- Keeps five battery cells from rattling endwise in their case, by filling the space between the case's side cover and the metal straps on the cell ends.
- That space is 1.4 mm deep.
- Heights are from the cells' axes, lengths from the middle cell, positive to the right as seen from outside the cover. Cells sit at 0, ±19.3 and ±38.6 mm; the straps are 8 mm high, centred on the axes.
- Two plastic posts, 6 mm wide, stand between the straps at -28.95 and 9.65 mm. They come up from below to 0.7 mm above the axes and stand 1.1 mm proud of the straps.
- The posts rise from a wall that stands as proud as they do and reaches up to -4.2 mm; beyond ±45.3 mm its ends rise as high as the posts. Screw bosses below reach up to -4.8 mm; case tabs above begin at 4.3 mm.
- It is fitted to the cover before the cover goes on.
- It touches live metal, and must not feed a flame. The cells can reach 60 °C.
- Two a pack, 400,000 a year.

Closed-cell, flame-retardant foam insulates and springs back. At 2 mm thick it is squeezed to 1.4 mm, which is 30%: enough to press on every strap while taking up small differences in cell length.

One strip, 86 mm long, reaches all five cells, so there is a single piece to place on each cover. It stops 2.3 mm short of the wall's raised ends. It comes from adhesive-backed sheet, cut with a steel-rule die.

It is 7.8 mm high, from -3.8 to 4.0 mm, and so stays clear of the wall, the bosses and the tabs. The posts would crush it to 0.3 mm and hold the cover off. Two notches, 7.4 mm wide and open at the bottom, go round them with about 0.7 mm to spare on each side. Above each notch 3.1 mm of foam remains, so the strip can be peeled and handled in one piece.

CAD program (FreeCAD, mm):

```python
"""Foam pad, seen from outside the cover. The adhesive is on the face at z = FOAM_T; on the other face the notches would miss the posts."""

import FreeCAD as App
import Part
from FreeCAD import Vector

CELL_Z = 12.1
PITCH = 19.3
CELL_X = [PITCH * k for k in range(-2, 3)]
FENCE_TOP = 12.8
STRAP_RUNS = [(CELL_X[0], CELL_X[0]), (CELL_X[1], CELL_X[2]), (CELL_X[3], CELL_X[4])]  # on the near side, from cell to cell
STRAP_W = 8
FOAM_X, FOAM_T, FOAM_NOTCH = 43, 2, 7.4


def upright_edges(shape):
    return [e for e in shape.Edges if e.BoundBox.ZLength > FOAM_T / 2]


def at_end(edge):
    return abs(abs(edge.CenterOfMass.x) - FOAM_X) < 1e-4


# A strip with a notch for each post of the fence.
low, high = 0.2 - STRAP_W / 2, FENCE_TOP + 0.2 - CELL_Z
posts = [(before[1] + after[0]) / 2 for before, after in zip(STRAP_RUNS, STRAP_RUNS[1:])]

notches = [
    Part.makeBox(FOAM_NOTCH, high - low, FOAM_T, Vector(x - FOAM_NOTCH / 2, low, 0))
    for x in posts
]

pad = Part.makeBox(2 * FOAM_X, STRAP_W / 2 - low, FOAM_T, Vector(-FOAM_X, low, 0))
pad = pad.cut(notches).Solids[0]
pad = pad.makeFillet(0.5, [e for e in upright_edges(pad) if not at_end(e)])
result = pad.makeFillet(2, [e for e in upright_edges(pad) if at_end(e)])

Part.show(result)
```
